The hollow plastic leg of a hip exoskeleton is screwed to a metal tongue at its top, by two rows of screws 22 mm apart. This piece lies under the screw heads of one row.

What it meets:
- leg: 30 mm wide and 9.5 thick, with corner radii of 3;
- two M3 screws, 16 mm apart, centred on the width, with round heads 5.7 mm across;
- round each screw, a metal sleeve of 5 mm in a 5.1 mm hole, level with the leg's face.

A knock on the thigh can pull the leg off the tongue with up to 650 N at one row. The piece is in plain view and meets rain and sweat. It must not catch on clothing. Make 12,000 a year.

A bare screw head would overlap the plastic by only (5.7 - 5.1) / 2 = 0.3 mm round each hole, and could pull through. A metal strip across the leg gives it a wide edge to bear on, while the screw's clamping force still goes straight into the sleeves.

The strip is 8 mm wide and 1.2 thick, with two 3.2 mm holes. Its ends are bent down 5 mm along the leg's sides, with 0.1 mm of play each. The inner bend radius of 2.5 mm goes round the leg's corners, and leaves no open end on the front face to catch on cloth.

Stainless 304 bends well and needs no coating against rain and sweat. At 12,000 a year a progressive die pays: it pierces, notches, bends both legs and parts the clip from its strip. Tumbling then rounds the edges. The hold at 650 N remains to be tested.

The model, in build123d:

```python
"""Strut clip."""

from itertools import pairwise
from math import radians, tan
from build123d import *

CLIP_DROPS, CLIP_PITCH, CLIP_H, CLIP_T, CLIP_LEG, CLIP_BEND = (16, 38), 16, 8, 1.2, 5, 2.5
STRUT_W = 30
CLIP_SCREWS = [(way * CLIP_PITCH / 2, -drop) for drop in CLIP_DROPS for way in (1, -1)]
CLIP_HALF = STRUT_W / 2 + 0.1


def rod(d, start, end, draft=0):
    """A round bar, d across at its start, that narrows by the draft."""
    way = Vector(end) - Vector(start)
    base = Plane(origin=start, z_dir=way)
    return Solid.make_cone(d / 2, d / 2 - way.length * tan(radians(draft)), way.length, base) if draft else Solid.make_cylinder(d / 2, way.length, base)


def posts(places, d, z0, z1, draft=0):
    return [rod(d, (x, y, z0), (x, y, z1), draft) for x, y in places]


def prism(sketch, z0, z1, draft=0, plane=Plane.XY):
    """A sketch laid at z0 on the plane and raised to z1; it narrows by the draft."""
    with BuildPart() as part:
        for face in sketch.faces():
            face = face if face.normal_at().Z * (z1 - z0) > 0 else -face
            extrude(plane.offset(z0).location * face, abs(z1 - z0), taper=draft)
    return part.part


def outline(*corners):
    """A face through corners (x, y) or, rounded, (x, y, radius)."""
    with BuildSketch() as sketch:
        turn = sum(a[0] * b[1] - a[1] * b[0] for a, b in pairwise(corners + corners[:1]))
        Polygon(*[c[:2] for c in corners][::1 if turn > 0 else -1], align=None)
        for corner in (c for c in corners if len(c) > 2):
            fillet(sketch.vertices().sort_by_distance(corner[:2])[0], corner[2])
    return sketch.sketch


def panel(x0, x1, y0, y1, radius):
    return outline(*[(x, y, radius) for x, y in ((x0, y0), (x1, y0), (x1, y1), (x0, y1))])


half = CLIP_HALF
with BuildPart() as part:
    add(prism(panel(-half - CLIP_T, half + CLIP_T, -20, CLIP_T, CLIP_BEND + CLIP_T) - panel(-half, half, -19, 0, CLIP_BEND), -CLIP_H / 2, CLIP_H / 2, plane=Plane.XZ))
    split(bisect_by=Plane.XY.offset(-CLIP_LEG), keep=Keep.TOP)
    add(posts([(x, 0) for x, _ in CLIP_SCREWS[:2]], 3.2, 0, CLIP_T), mode=Mode.SUBTRACT)

result = part.part
```
